- Ring on a spinning shaft that a radial magnetic bearing pulls on; one a pump, 300 a year.
- Magnet: eight poles, each 7 mm wide and 16 long, round a 34.8 bore. The gap to the ring is 0.4. At 1.38 T a pair of poles pulls 157 N.
- Shaft: steel, seat 24.42 across and 20 long, centred on the poles, with a shoulder at its upper end. The ring goes on from below, past seats of up to 24.02.
- A steel collar, 34 across, follows against its lower end.
- The shaft turns at 33,000 rpm and can float 0.2 up or down.
- It runs in thin nitrogen, which carries little heat away, at up to 120 °C.

Each spot on this ring passes eight poles a turn, 550 turns a second. In solid steel the changing field would drive eddy currents, and the heat could hardly leave the rotor. So the ring is a stack of stamped laminations of NO20 electrical steel, bonded with varnish and ground inside and out.

The length is 20 mm, 2 more than the poles at each end, so the 0.2 mm float never uncovers them. The wall is 4.8 mm. If all the flux of one pole runs through it to the next, it sees 1.38 × 7 × 16/(4.8 × 20) = 1.6 T, below saturation.

The ring is shrunk on: its 24.4 mm bore passes the lower seats with 0.19 mm to spare on the radius, then grips its own by 0.01 mm. At full speed, spinning adds a stress of about 7,650 × 59² = 27 MPa, which opens the bore by less than 0.002 mm, so the grip holds. The grip itself stresses the bore by about 200,000 × 0.01/12.2 × (17² + 12.2²)/(2 × 17²) = 124 MPa. Together that is about 150 MPa, well below the steel's yield of over 300.

The model, in build123d:

```python
"""Upper shaft stack."""

from build123d import *

EDGE = 0.5


def ring(inner, outer, height):
    return [(inner, 0), (outer, 0), (outer, height), (inner, height)]


RADIAL_H = 16
OVERHANG = 2
STACK_R = 17
CORE_R = 12
TARGET_BORE, LOWER_STACK_BORE, _, UPPER_STACK_BORE = (CORE_R + 0.2 * k for k in (-2, -1, 0, 1))  # each hot ring slides freely up to its own seat


def half_section(points, edge=EDGE):
    """A turned section, counter-clockwise in (r, z), with its square outer corners broken."""
    corners = [b for a, b, c in zip(points[-1:] + points, points, points[1:] + points[:1])
               if b[0] > 0 and (Vector(b) - Vector(a)).normalized().cross((Vector(c) - Vector(b)).normalized()).Z > 0.999]
    with BuildSketch(mode=Mode.PRIVATE) as sketch:
        Polygon(*points, align=None)
        if edge:
            chamfer([v for v in sketch.vertices() if any((Vector(v) - Vector(c)).length < 1e-4 for c in corners)], edge)
    return sketch.face()


def turned(points, edge=EDGE, mode=Mode.ADD):
    revolve(Plane.XZ * half_section(points, edge), Axis.Z, mode=mode)


bore = UPPER_STACK_BORE
stock = 0
section = ring(bore - stock, STACK_R + stock, RADIAL_H + 2 * OVERHANG)
edge = 0

with BuildPart() as part:
    turned(section, edge)

result = part.part
```
